- Bearing for the hub that turns a breaker handle's crank through about a third of a turn.
- Datum: front face of the 2.5 mm steel bracket it sits in.
- Bracket: 16.5 mm hole, countersunk to 17.7 mm at the front. Nothing may stand proud there, because the hub's 17 mm shoulder turns on that face.
- Hub journal: 13.95 mm diameter.
- Behind the bush, crank and crank-pin collar take 4.5 mm and need 0.25 mm end play. A slider passes 15.5 mm behind the datum.
- The hub carries a shaft whose tip is 492 mm in front. Bearing play may let it drop 3 mm at most.
- Loads: 700 N across the axis from the crank, 450 N forward along it.
- Greased, indoors; 20,000 a year.

Shaft droop sets the length. With a 14 mm bore the play is 0.05 mm, and over 10 mm of bore it tilts the shaft by 0.05 / 10, which is 2.5 mm at the tip. The crank and its collar then end 14.75 mm behind the datum, 0.75 mm clear of the slider.

Mean pressure is 700 / (14 × 10) = 5 MPa. It is several times higher at the rear edge, because the crank load overhangs.

I turn the bush from C260 brass, which runs well on greased steel and is ductile enough to rivet. A 16.45 mm neck enters the bracket, and its front end is spread into the countersink until it is flush. The 22 mm body forms a shoulder behind the sheet, so a forward pull presses it against the bracket and does not load the riveted rim.

The part in CadQuery (millimetres):

```python
"""Bush."""

import cadquery as cq

SHEET = 2.5
BUSH_RIM = 17.7
BUSH_HOLE = 16.5
BUSH_BORE = 14
BUSH_D = 22
BUSH_L = 10
BUSH_NECK = BUSH_HOLE - 0.05

bore, neck, rim, body = BUSH_BORE / 2, BUSH_NECK / 2, BUSH_RIM / 2, BUSH_D / 2

bush = (
    cq.Workplane("XZ")
    .polyline([
        (bore, 0),
        (rim, 0),
        (neck, neck - rim),
        (neck, -SHEET),
        (body, -SHEET),
        (body, -BUSH_L),
        (bore, -BUSH_L),
    ])
    .close()
    .revolve(360, (0, 0, 0), (0, 1, 0))
)

result = bush
```
